A levelling screw's ball end presses on this pad, which spreads the load on a workshop floor. The pad must lie flat on a floor sloping 1 degree, and stay still while the screw turns.

Heights from the floor, on the screw's axis: the ball has a 15 mm radius and its centre is at 25.5 mm. A 10 mm spigot runs down from it to 6 mm. Under the spigot sit a washer, 18 across and 1.6 thick, and a screw head, 10.5 across and 3.3 high; they keep the pad on when the machine is lifted. The screw's hexagon, 34.6 across corners, begins at 15.3 mm and needs room for a spanner.

Load: 4,200 N, with no more than 2 MPa on the floor. Expect oil and chips. Quantity: 720 a year.

Everything here is round, so the pad is turned from C45 bar, parted off and blackened.

A 68 mm diameter, less the recess and the edge chamfer, leaves about 3,150 mm² on the floor: 4,200 N gives 1.3 MPa.

The ball sits in a 120 degree cone, 20 mm across at the top, and touches it on a 15 mm circle. That small circle keeps friction low, so the wide base stays put while the screw turns. The 11 mm hole leaves the spigot 0.5 mm all round, enough for 1.5 degrees of tilt.

The recess underneath is 22 mm wide and 6.5 mm deep. It hides washer and screw head, which ends 1.1 mm above the floor, and leaves 0.5 mm of play over the washer. Above it, 7.5 mm of steel carries the load at 8 MPa in shear.

The top is 14 mm high in the middle and slopes to 8 mm at the rim, clear of the spanner.

The model, in FreeCAD:

```python
"""Foot pad."""

import math
import FreeCAD as App
import Part
from FreeCAD import Vector

LEAD_IN = 0.5  # chamfer round the base's outer edge
PAD_D, PAD_H, PAD_RIM_H, PAD_TOP_D = 68, 14, 8, 34
PAD_HOLE_D, PAD_CONE_D, PAD_CONE = 11, 20, 120
PAD_RECESS_D, PAD_RECESS_H = 22, 6.5
CONE_SLOPE = math.radians(90 - PAD_CONE / 2)

cone_z = PAD_H - (PAD_CONE_D - PAD_HOLE_D) / 2 * math.tan(CONE_SLOPE)
profile = Part.makePolygon([
    Vector(PAD_RECESS_D / 2, 0, 0),
    Vector(PAD_D / 2 - LEAD_IN, 0, 0),
    Vector(PAD_D / 2, 0, LEAD_IN),
    Vector(PAD_D / 2, 0, PAD_RIM_H),
    Vector(PAD_TOP_D / 2, 0, PAD_H),
    Vector(PAD_CONE_D / 2, 0, PAD_H),
    Vector(PAD_HOLE_D / 2, 0, cone_z),
    Vector(PAD_HOLE_D / 2, 0, PAD_RECESS_H),
    Vector(PAD_RECESS_D / 2, 0, PAD_RECESS_H),
    Vector(PAD_RECESS_D / 2, 0, 0),
])
pad = Part.Face(profile).revolve(Vector(0, 0, 0), Vector(0, 0, 1), 360)

result = pad
Part.show(result)
```
